An obstacle sensor on the end of a rail cart sits under a small protective hood. This part joins sensor and hood to the cart's skirt, as a unit that a fitter can swap from outside.

Datum: centre of the hood on the skirt's outer face; x to the right, y up.

- Skirt: 3.4 mm steel, tapped M3 at x ±45, y ±19. An upright slot, 12 mm wide and 42 mm long, is centred at x −9, y −4. The skirt ends at y −63.
- Hood: 1.9 mm steel folded to a U, 72 mm wide and 60 mm high outside, open below. Its rear edge is welded to this part.
- Sensor: 22 × 44 mm, 80 g, centred over the slot. It has two M3 threads in its rear face, 30 mm apart one above the other, and a 5 mm lead between them.
- Dust and drips; no load beyond its own weight and the sensor's.
- Two per cart, 80 a year.

Sensor and hood should come off together, so both mount on one flat plate and only four screws hold it to the skirt. The plate is laser cut from 3.4 mm S235, thick enough to take the hood's weld without much warping.

It is 102 × 68 mm. Ears of 15 mm on each side of the hood put the four M3 screws outside it, 9 mm from its walls, where a driver reaches them straight on. Above the hood, 4 mm remains for the weld.

The sensor is fixed from behind on the bench, through two 3.4 mm holes at x −9, y 11 and −19. Their screw heads then lie in the skirt's slot, so the plate sits flat. A 9 mm hole between them passes the 5 mm lead with room to spare.

CAD program (build123d, mm):

```python
"""Hood plate."""

from build123d import *

T_SKIN = 3.42
CLEAR = {3: 3.4, 4: 4.5, 5: 5.5, 6: 6.6, 8: 9, 10: 11, 12: 13.5, 16: 17.5}
HOOD_PLATE = (102, 68)
HOOD_SCREWS = (90, 38)
SENSOR_X = -9
SENSOR_UP = -4
SENSOR_SCREW = 15


def corners_of(w, h):
    """Hole centres on a rectangle."""
    return [(x, y) for x in (-w / 2, w / 2) for y in (-h / 2, h / 2)]


with BuildPart() as part:
    with BuildSketch():
        RectangleRounded(*HOOD_PLATE, 2)
        with Locations(corners_of(*HOOD_SCREWS) + [(SENSOR_X, SENSOR_UP + s * SENSOR_SCREW) for s in (-1, 1)]):
            Circle(CLEAR[3] / 2, mode=Mode.SUBTRACT)
        with Locations((SENSOR_X, SENSOR_UP)):
            Circle(4.5, mode=Mode.SUBTRACT)  # the sensor's lead
    extrude(amount=T_SKIN)

result = part.part
```
